This piece joins a vacuum gauge to its chamber and carries the whole gauge. Heights are from the seal face.

The port is DN 25 KF, ISO 2861: rim 40 mm across and 3 mm thick, back at 15°, recess 26.2 x 2.5 mm. The standard's largest tube is 28 mm. The clamp reaches back to 9 mm.

On the other side a rectangular tube is welded on: 30 x 18 mm, corners R3, wall 2. Its full section starts at 22.4, and a spigot of 28.35 x 16.35 mm reaches down to 22. A round plastic housing, 47.5 mm across, rests against this piece at 19.5. A case with a 48 mm bore surrounds it from 16.5 up.

Electrodes are exchanged through the port: a ring 21.6 mm across and 5 wide, and a U 18 mm wide, 13.6 high at its base and 14.3 over its springy arms. The U has 8 mm wide ears on a 24.6 mm circle, whose inner faces must stop at 14.7.

Loads: 10 bar absolute inside, 6.5 N·m of bending, baking at 200 °C. High vacuum; 3,000 a year.

Baking, welding and high vacuum point to 304L. The piece is mostly round, so it is turned, with seal face, recess and taper in one chucking to keep them true to each other. The collar and window are then milled.

A 25 mm bore lets the ears in. Its floor has a 2 mm cone, which centres the electrode and stops the ears at 14.7. Beyond it a window of 22.6 x 14 mm passes the ring with 0.5 mm a side, but not the ears.

I keep 2.5 mm of wall, so the neck is 30 mm. That exceeds the standard's 28 mm, and the clamp needs a bore over 30. The neck stays clear to 9.7 for the clamp. A cone then widens to a 47 mm shoulder, which stops the housing and leaves 0.5 mm inside the case.

The collar matches the tube's outline. Its recess, 0.4 mm deep, centres the spigot and melts into the weld.

CAD program (CadQuery, mm):

```python
"""Flange."""

from math import radians, tan
import cadquery as cq

KF_D, KF_RIM, KF_TAPER, KF_RECESS, KF_DEEP = 40, 3, 15, 26.2, 2.5  # DN 25 KF, ISO 2861
NECK_D, NECK_TOP, NECK_R, CONE_D, SHOULDER_D, CONE_TOP, BREAK = 30, 10.5, 0.8, 36, 47, 16, 0.3
FLANGE_H, BORE_D, BORE_DEEP, BORE_LEAD, WINDOW_W, WINDOW_R = 19.5, 25, 16.5, 2, 22.6, 2.3
TUBE_W = 30
TUBE_H = 18
TUBE_WALL = 2
TUBE_R = 3
TUBE_AT = 22
STEP_W, STEP_H, FIT = 0.8, 0.4, 0.05  # steps that centre the tube's butt joints and melt in the weld
GAP = TUBE_H - 2 * TUBE_WALL
TAPER_ROOT = KF_RIM + (KF_D - NECK_D) / 2 * tan(radians(KF_TAPER))

section = (
    cq.Sketch()
    .polygon([
        (KF_RECESS / 2, 0), (KF_D / 2, 0), (KF_D / 2, KF_RIM), (NECK_D / 2, TAPER_ROOT), (NECK_D / 2, NECK_TOP),
        (CONE_D / 2, NECK_TOP), (SHOULDER_D / 2, CONE_TOP), (SHOULDER_D / 2, FLANGE_H), (0, FLANGE_H),
        (0, BORE_DEEP), (BORE_D / 2, BORE_DEEP), (BORE_D / 2, KF_DEEP), (KF_RECESS / 2, KF_DEEP), (KF_RECESS / 2, 0),
    ])
    .vertices(cq.selectors.BoxSelector((NECK_D / 2 - FIT, -1, -1), (NECK_D / 2 + FIT, FLANGE_H, 1)))
    .fillet(NECK_R)
    .reset()
    .vertices(cq.selectors.BoxSelector((KF_D / 2 - FIT, -1, -1), (KF_D / 2 + FIT, FLANGE_H, 1)))
    .chamfer(BREAK)
    .reset()
    # The cone at the bore's floor leads the cathode in and stops its ears
    .vertices(cq.selectors.NearestToPointSelector((BORE_D / 2, BORE_DEEP, 0)))
    .chamfer(BORE_LEAD)
    .reset()
)
flange = cq.Workplane("XZ").placeSketch(section).revolve(360, (0, 0, 0), (0, 1, 0))

# Weld collar for the chamber tube and window for the electrodes
collar = (
    cq.Workplane("XY", origin=(0, 0, FLANGE_H))
    .rect(TUBE_W, TUBE_H)
    .extrude(TUBE_AT + STEP_H - FLANGE_H)
    .edges("|Z")
    .fillet(TUBE_R)
)
seat = (
    cq.Workplane("XY", origin=(0, 0, TUBE_AT))
    .rect(TUBE_W - 2 * STEP_W, TUBE_H - 2 * STEP_W)
    .extrude(FLANGE_H)
    .edges("|Z")
    .fillet(TUBE_R - STEP_W)
)
window = (
    cq.Workplane("XY", origin=(0, 0, BORE_DEEP - BORE_LEAD))
    .rect(WINDOW_W, GAP)
    .extrude(FLANGE_H)
    .edges("|Z")
    .fillet(WINDOW_R)
)

result = flange.union(collar).cut(seat).cut(window)
```
